A push key on the face of a toy's remote control.

- Datum: key axis; z from the remote's underside, upward.
- Switch below: plunger top at z 33, travel 0.25 mm, with its own return spring.
- Housing: a round hole, 8 mm across at its lower end and slightly wider above, through a sleeve 10.5 mm across that ends at z 38. The face around it is at z 44.3.
- The next key's axis is 13.8 mm away.
- The key goes in from behind, before the circuit board, and must not fall out through the face.
- A child's thumb presses with up to 20 N, often off centre. The key must never hold the switch down by itself.
- It should be easy to find by touch.
- 400,000 a year.

With only 0.25 mm of travel, the stack of heights matters more than anything else. The key stands on the plunger by a central stem. Its flange, 9.2 mm across, lies 0.4 mm under the sleeve's end, so the housing keeps the key in without pressing it on the switch.

The cap is 7.5 mm across at the top and widens slightly downward, as the mould needs. That leaves about 0.3 mm a side at the top of the hole, and the sleeve's length limits tilting under an off-centre thumb. It stands 2.2 mm proud with a 1 mm rounded edge, so a thumb finds it.

The stem is 2.2 mm across at its tip: 20 N over 3.8 mm² is 5 MPa, easy for ABS. Round the stem the key is hollow with walls of about 1.25 mm, so its sides and the rim of its top do not sink. The middle of the top will: the stem's root there is 2.4 mm thick and the top only 1.3 mm, which leaves a shallow dimple. It does no harm in use, but its look should be judged on the first mouldings. The mould parts on top of the flange, which puts the parting line and the gate out of sight.

The model, in build123d:

```python
"""Small key."""

import math
from build123d import *

DRAFT = 0.7
KEY_D = 7.6
KEY_TOP = 46.5
KEY_STOP = 38
FLANGE_T = 1
KEY_STEM = 2.2
FLANGE_PLAY = 0.4
FLANGE_TOP = KEY_STOP - FLANGE_PLAY
PANEL_TOP = 26
TACT_SIZE = (4.5, 3, 7, 0.25)


def post(x, y, root, tip, d, draft=DRAFT):
    """A round boss or cored hole along z, d across at its tip and drafted toward its root."""
    high = abs(tip - root)
    return Solid.make_cone(d / 2 + high * math.tan(math.radians(draft)), d / 2, high, Plane((x, y, root), x_dir=(0.8, 0.6, 0), z_dir=(0, 0, tip - root)))


def rod(x, y, z0, z1, d):
    return Solid.make_cylinder(d / 2, abs(z1 - z0), Plane((x, y, min(z0, z1))))


d = KEY_D
top = KEY_TOP
seat = PANEL_TOP + TACT_SIZE[2]
dish = 0.0
flange = FLANGE_TOP

with BuildPart() as part:
    add(post(0, 0, flange - 0.5, top, d - 0.1, 0.5))
    fillet(part.faces().sort_by(Axis.Z)[-1].edges(), 1)
    add(rod(0, 0, flange - FLANGE_T, flange, d + 1.6))
    add(post(0, 0, flange - 2, top - 1.3 - dish, d - 2.6, 0.5), mode=Mode.SUBTRACT)
    add(post(0, 0, top - 1 - dish, seat, KEY_STEM, 0.5))
    if dish:
        add(post(0, 0, top + 0.1, top - dish, d - 8, 55), mode=Mode.SUBTRACT)

result = part.part
```
